- Datum: underside of the circlip that retains this part; depths below it, mm.
- It closes the top of a small air cylinder and carries the piston's end stop. It must come out with pliers for seal changes.
- Housing: 14 mouth down to a step at 0.7, then 12.8 bore. An O-ring 11 × 1 seals in that bore, below 1.5, where its lead-in ends.
- Circlip: DIN 472, 14 × 1, squeezed in from above. The housing's top is 2 above the datum.
- End stop: rubber washer 3 × 7 × 0.8, its lower face at 2.15. A 9 diameter piston stack rises to meet it.
- The piston's crown rises to 4.45. An air hole, 0.8 across, enters the bore wall at 3.3 and must not be blocked.
- Pressure: 8 bar at most.
- Quantity: 1,500 a year.

At 8 bar the air lifts the cover with 0.8 × 129 = 103 N, a light load, so aluminium 6061-T6 serves. It is turned from bar.

The spigot is 12.74 mm and the flange 13.88 mm, both easy slip fits. The flange stands 0.1 mm above the step, which gives the circlip room to snap in; air then holds the cover up against it.

The O-ring groove has an 11.15 mm floor. That leaves 0.825 mm for a 1 mm cord, about 17% squeeze. The cover ends at 3.1 mm, with its lower edge chamfered, so most of the air hole stays open.

A 9.5 mm recess lets the piston stack enter. Above it, a 7.1 mm seat, 0.4 mm deep, locates the rubber washer for bonding and leaves half its thickness proud. The 5.5 mm knob gives pliers a grip, passes through the squeezed circlip and stays 0.2 mm below the housing's top.

CAD program (CadQuery, mm):

```python
"""End cover, knob up. Height 0 is its lower end, so the brief's datum, the circlip's underside, is at COVER_L = 3.1.

The housing's heights (BODY_H, BORE_FLOOR, COVER_SEAT and all names in _Z) count from its far end; there the datum is CLIP_Z = 30.
"""

import cadquery as cq

BODY_H = 32
EDGE_BREAK = 0.2
BORE_FLOOR = 16.5
STROKE = 4.45  # the piston's travel, up to the rubber washer
COVER_BORE_D = 12.8  # takes the upper airway, and is wider than the piston seal that passes it
MOUTH_D, COVER_SEAT = 14, 29.3
CLIP_LIP = 1
SMALL_GROOVE_W = 1.3
CUSHION_T = 0.8
SLIP = 0.06  # on diameter: piston and cover in their bores
PISTON_L = 3.8
MAGNET_T = 1.5
MAGNET_GAP = 0.1
PISTON_BOSS_L, HOLDER_FLANGE = 0.5, 0.7  # the boss enters the magnet, and the holder's hub stands on it
HOLDER_L = MAGNET_GAP + MAGNET_T + HOLDER_FLANGE - PISTON_BOSS_L
COVER_L, COVER_LAND = 3.1, 0.5
COVER_PLAY = 0.1  # under its flange, to let the circlip in; the air holds it up against the circlip
COVER_GROOVE_D = 11.15  # for an O-ring 11 x 1
COVER_RECESS_D = 9.5  # room for the magnet
KNOB_D, KNOB_H = 5.5, 1.8  # for pliers; the squeezed circlip passes over it
BUMPER_T = 0.8
BUMPER_SEAT_D, BUMPER_SEAT_L = 7.1, 0.4
CLIP_T = 1
PISTON_Z = BORE_FLOOR + CUSHION_T
HOLDER_Z = PISTON_Z + PISTON_L + PISTON_BOSS_L
SCREW_Z = HOLDER_Z + HOLDER_L
BUMPER_Z = SCREW_Z + STROKE
CLIP_Z = BODY_H - CLIP_LIP - CLIP_T
COVER_Z = CLIP_Z - COVER_L
COVER_SPIGOT = COVER_SEAT + COVER_PLAY - COVER_Z
COVER_ROOF = BUMPER_Z + BUMPER_T - COVER_Z


def half_section(points):
    """The half section of a round piece, from (radius, height) corners."""
    return cq.Workplane("XZ").polyline(points).close()


spigot, flange, knob, c = (COVER_BORE_D - SLIP) / 2, (MOUTH_D - 2 * SLIP) / 2, KNOB_D / 2, EDGE_BREAK
top = COVER_L + KNOB_H
cover = half_section([
    (0, 0), (spigot - c, 0), (spigot, c), (spigot, COVER_SPIGOT), (flange, COVER_SPIGOT), (flange, COVER_L),
    (knob, COVER_L), (knob, top - c), (knob - c, top), (0, top),
]).revolve(360, (0, 0, 0), (0, 1, 0))
groove = (
    cq.Workplane("XY", origin=(0, 0, COVER_LAND))
    .circle(COVER_BORE_D / 2)
    .circle(COVER_GROOVE_D / 2)
    .extrude(SMALL_GROOVE_W)
)
cover = (
    cover.cut(groove)
    .faces("<Z")
    .workplane(origin=(0, 0, 0))
    .cboreHole(BUMPER_SEAT_D, COVER_RECESS_D, COVER_ROOF - BUMPER_SEAT_L, COVER_ROOF)
)

result = cover
```
